On the moving end of our vacuum interrupter, a plastic guide steadies the copper stem. We need the part that holds this guide on the end cap.

Heights are from the floor of the cap's dish. The cap is 304L sheet, 1.2 mm thick. Its floor is flat to Ø54.9, then curves up into a 27° slope.

The guide is pushed in from above, last of all. Its skirt stands on the floor and is Ø41.6 at its top, 10.49 mm up. There, four spring hooks reach out to Ø42.8. Above the skirt the guide is Ø36. A fixed plate lies 13.2 mm above the floor.

The hooks hold the guide while epoxy under its skirt cures; the epoxy then takes the service loads. The stem carries 1,250 A at 50 Hz through the middle. Before the guide goes in, cap and retainer pass through a vacuum furnace at about 780 °C. Service is in sheltered outdoor air, −40 to +40 °C. We build 20,000 a year.

The hooks need a ledge to catch under, and the ledge has to survive the furnace. An upside-down cup with a hole in its floor gives both in one piece of sheet.

- **Material:** 304L expands with the cap, so the brazed rim isn't strained as it cools. Plain steel is magnetic and would heat up around 1,250 A of alternating current. Nickel plating lets the filler wet the stainless.
- **Process:** blanked, drawn and pierced from 0.91 mm sheet. The cup is shallow, 11.5 mm high at Ø55, and 20,000 a year suits press tools.
- **Rim:** at Ø55 it stands where the dish starts to rise. That doesn't centre it: a shift of 0.2 mm, all the play that the skirt has, lifts the rim by only 0.01 mm. For brazing, a stainless bush in the guide's place must centre it on the cap's Ø26.7 hole.
- **Hole:** Ø42 passes the Ø41.6 skirt with 0.2 mm a side and leaves the hooks 0.4 mm of catch.
- **Height:** the lip's underside is at 11.5 − 0.91 = 10.59 mm, 0.1 mm above the hooks, so they can spring out. The plate stays 1.7 mm clear.
- **Corner:** its inside radius is two thicknesses, 1.8 mm. The lip stays flat out to Ø49.5, well beyond the hooks.

CAD program (CadQuery, mm):

```python
"""Guide retainer, drawn upside down: z = 0 is the lip's outer face, and the rim that stands on the dish's floor is at z = 11.5."""

import cadquery as cq

DRAW_RADIUS = 2.5
RETAINER_D, RETAINER_H, RETAINER_HOLE, RETAINER_T = 55, 11.5, 42, 0.91


def plain_cup(d, h, t):
    return (
        cq.Workplane("XY")
        .circle(d / 2)
        .extrude(h)
        .faces("<Z")
        .edges()
        .fillet(DRAW_RADIUS * t + t / 2)
        .faces(">Z")
        .shell(-t)
    )


cup = plain_cup(RETAINER_D, RETAINER_H, RETAINER_T)
d = RETAINER_HOLE

result = cup.faces("<Z").workplane(origin=(0, 0, 0)).hole(d)
```
